- Carries a tool on a unit that strokes 40 mm and swivels. Datum: the unit's rear face, rod fully out, z toward the tool.
- Torque enters through a bush with an 8.06 mm square hole, z47 to z62. Behind it lie a square seal, an 8.5 mm square opening and an 11.2 mm way to z-16.5; the rod must show there.
- Piston: 12 mm bore, z107.5 to z123.5. It must be held both ways, with an O-ring inside.
- Front guide: 16.03 mm bore, z128 to z163; the wiper ends at z172.5.
- Tool: 13 mm bore, 5 x 20 mm key centred at z232, M5 thread in the tip. It must clear the wiper when retracted.
- A 3 mm hose passes right through.
- Loads: 8 N m steady, 23 N m at a hard stop; 1.15 kN along the rod; 60 N sideways at the key.
- 1,500 a year.

The rod slides in two guides and under seals, so it is stainless 420, turned from gun-drilled bar, then milled, hardened and ground.

Behind the piston it is 8 mm square, with corners rounded to 10.7 mm to pass the 11.2 mm way. The square is its weakest section in torsion: with the 4.2 mm bore, 23 N m gives about 230 MPa. It runs back to z-28, which leaves 11.5 mm in reach.

The piston sits between the 16 mm shoulder and an 11 mm groove into which its collar can be crimped. The groove's rear flank is square, and 1.15 kN loads it with 62 MPa. Rounded ramps on the bead and out of the groove let the O-ring slide on unharmed.

The 13 mm tool seat starts at z218, so the shoulder stays 5.5 mm clear of the wiper when retracted. The M5 thread is 12 mm long and ends 2 mm short of the keyway, where the wall is thinnest.

The model, in CadQuery:

```python
"""Rod. Z is the station at full stroke."""

import math
import cadquery as cq

SQUARE_AF, SQUARE_D, ROD_D, TOOL_SEAT_D, ROD_BORE = 8, 10.7, 16, 13, 4.2
SQUARE_LEAD_IN, SQUARE_LEAD_ANGLE = 0.6, 30  # on the flats and the corners of its end
ROD_REAR, ROD_STEP, ROD_TIP = -28, 218, 256
KEY_W, KEY_L, KEY_DEPTH, KEY_AT = 5, 20, 3, 232  # DIN 6885 for a 13 mm shaft
KEYWAY_W = KEY_W - 0.03  # P9
TOOL_THREAD_L = 12  # M5
PISTON_AT = 107.5
PISTON_L = 16
PISTON_BORE = 12
CRIMP_BORE = 11
CRIMP_L = 1.7
CRIMP_BEAD = 0.4
SEAT_RAMP_L, SEAT_RAMP_ROUND = 1.5, 1  # the piston's O-ring rides onto the bead, and out of the crimp groove, on rounded 19 degree ramps
ROD_FILLET = 0.5
SQUARE_END = PISTON_AT - CRIMP_L - CRIMP_BEAD - SEAT_RAMP_L

ROD_SEAT_D, ROD_BODY_D = PISTON_BORE + 0.02, ROD_D - 0.02
SQUARE_LEAD_L = SQUARE_LEAD_IN / math.tan(math.radians(SQUARE_LEAD_ANGLE))
BEAD_RAMP, SEAT_RAMP = ([(CRIMP_BORE, z), (ROD_SEAT_D, z + SEAT_RAMP_L)] for z in (SQUARE_END, PISTON_AT))
ROD_SQUARE = [(SQUARE_D - 2 * SQUARE_LEAD_IN, ROD_REAR), (SQUARE_D, ROD_REAR + SQUARE_LEAD_L), (SQUARE_D, SQUARE_END)]
BEAD_FLANK = [(ROD_SEAT_D, PISTON_AT - CRIMP_L), (CRIMP_BORE, PISTON_AT - CRIMP_L)]  # square: the crimp bears on it
ROD_OUTSIDE = [*ROD_SQUARE, *BEAD_RAMP, *BEAD_FLANK, *SEAT_RAMP,
               (ROD_SEAT_D, PISTON_AT + PISTON_L), (ROD_BODY_D, PISTON_AT + PISTON_L),
               (ROD_BODY_D, ROD_STEP), (TOOL_SEAT_D, ROD_STEP), (TOOL_SEAT_D, ROD_TIP)]
ROD_INSIDE = [(ROD_BORE, ROD_REAR), (ROD_BORE, ROD_TIP)]


def rims(body, *places):
    """The round edges of a turned piece at the given diameters and stations."""
    return body.edges("%CIRCLE").filter(
        lambda e: any(abs(e.radius() - d / 2) < 1e-3 and abs(e.Center().z - z) < 1e-3 for d, z in places)
    )


part = (
    cq.Workplane("XZ")
    .polyline([(d / 2, z) for d, z in ROD_OUTSIDE + ROD_INSIDE[::-1]])
    .close()
    .revolve(360, (0, 0, 0), (0, 1, 0))
)
part = rims(part, BEAD_RAMP[1], SEAT_RAMP[1]).fillet(SEAT_RAMP_ROUND)
part = rims(part, (ROD_SEAT_D, PISTON_AT + PISTON_L)).fillet(ROD_FILLET)
part = rims(part, (ROD_BODY_D, ROD_STEP), (TOOL_SEAT_D, ROD_TIP)).chamfer(0.8)

part = part.faces(">Z").workplane(origin=(0, 0, 0)).hole(5, TOOL_THREAD_L)

around_square = (
    cq.Workplane("XY", origin=(0, 0, ROD_REAR))
    .circle(ROD_D / 2)
    .rect(SQUARE_AF, SQUARE_AF)
    .extrude(SQUARE_END - ROD_REAR)
)
part = part.cut(around_square)

flat = SQUARE_AF / 2
lead_in = (
    cq.Workplane("XZ")
    .polyline([(flat - SQUARE_LEAD_IN, ROD_REAR), (flat, ROD_REAR), (flat, ROD_REAR + SQUARE_LEAD_L)])
    .close()
    .extrude(SQUARE_AF, both=True)
)
for angle in (0, 90, 180, 270):
    part = part.cut(lead_in.rotate((0, 0, 0), (0, 0, 1), angle))

keyway = (
    cq.Workplane("YZ", origin=(TOOL_SEAT_D / 2 - KEY_DEPTH, 0, KEY_AT))
    .slot2D(KEY_L, KEYWAY_W, 90)
    .extrude(KEY_W)
)
part = part.cut(keyway)

result = part
```
